Every year we need 300 of this gear, which passes the drive of a robot's tool axis across its wrist.

- Datum: a shoulder on its shaft. From there a 14 mm seat runs 13.5 mm, with a 5 x 5 x 12 key.
- A ball bearing, 12 x 28 x 8, has its inner ring at 14 mm. That ring is about 17 mm across.
- The mating gear has 56 teeth, module 1.5, 20 degrees, with its face from 0 to 12 mm and its axis 78 mm away.
- The gear turns in a 78 mm pocket.
- Peak torque is 11 N m at about 4,130 rpm, reversing, in grease.
- Tooth flanks can't be ground in our shop.

With 56 teeth opposite and 78 mm between the axes, this gear gets 2 x 78 / 1.5 - 56 = 48 teeth. The tips are 75 mm across and clear the pocket by 1.5 mm.

Peak torque puts 11 / 0.036 = 306 N on the teeth, so a plain disc as wide as the mating face, 12 mm, is enough.

A collar, 17 mm across and 2 mm long, fills the gap to the bearing. It touches the inner ring only, so gear and ring are held between shoulder and bearing without a separate spacer. The keyway runs right through the collar, which carries no torque.

The bore is 13.98 mm: a light press on the seat takes the play out of the key when the drive reverses. The teeth are finish-hobbed in heat-treated 42CrMo4 and nitrided.

CAD program (CadQuery, mm):

```python
"""Side spur."""

import math
import cadquery as cq


def polar(radius, angle):
    return radius * math.cos(math.radians(angle)), radius * math.sin(math.radians(angle))


WRIST_STUB = 14  # input end that takes a gear
KEY_WIDTH, KEY_SUNK = 5, 3  # DIN 6885, square
KEYWAY_TOP = 0.3  # room over a key
GRIP = 0.02
BACKLASH = 0.02  # modules off each tooth: 0.10 mm in the mesh of axis 1, which is 0.06 mm at full reach, and 0.06 mm in the meshes of axes 4 and 6
HOUSING_FRONT = 104
SPUR_X = 90
MODULE, TEETH, WIDTH = 1.5, 48, 12


def half_tooth(module, teeth, radius):
    """Half the angle of a 20 degree involute tooth at a radius, in degrees."""
    involute, base = (lambda a: math.tan(a) - a), module * teeth / 2 * math.cos(math.radians(20))
    return math.degrees((math.pi / 2 - BACKLASH) / teeth + involute(math.radians(20)) - involute(math.acos(min(base / radius, 1))))


def gear_outline(m, teeth):
    """A spur gear with a tooth on +x."""
    step = 360 / teeth
    pitch = m * teeth / 2
    root, radii = pitch - 1.25 * m, (pitch - 0.95 * m, pitch - 0.1 * m, pitch + m)
    foot = half_tooth(m, teeth, radii[0]) + math.degrees(0.2 * m / root)
    sketch = cq.Workplane("XY").moveTo(*polar(root, -foot))
    for k in range(teeth):
        rising, falling = ([polar(r, k * step + side * half_tooth(m, teeth, r)) for r in radii] for side in (-1, 1))
        sketch = (
            sketch.lineTo(*rising[0])
            .threePointArc(rising[1], rising[2])
            .lineTo(*falling[2])
            .threePointArc(falling[1], falling[0])
            .lineTo(*polar(root, k * step + foot))
            .lineTo(*polar(root, (k + 1) * step - foot))
        )
    return sketch.close()


hub = 17
length = HOUSING_FRONT - SPUR_X
bore_r = (WRIST_STUB - GRIP) / 2
chamfer = 0.3
keyway_reach = bore_r - KEY_SUNK + KEY_WIDTH + KEYWAY_TOP

# the bore, chamfered at both ends
bore = (
    cq.Workplane("XZ")
    .polyline([
        (0, 0),
        (bore_r + chamfer, 0),
        (bore_r, chamfer),
        (bore_r, length - chamfer),
        (bore_r + chamfer, length),
        (0, length),
    ])
    .close()
    .revolve(360, (0, 0), (0, 1))
)

keyway = cq.Workplane("XY").box(keyway_reach, KEY_WIDTH, length, centered=(False, True, False))

result = (
    gear_outline(MODULE, TEETH)
    .extrude(WIDTH)
    .union(cq.Workplane("XY").circle(hub / 2).extrude(length))
    .cut(bore)
    .cut(keyway)
)
```
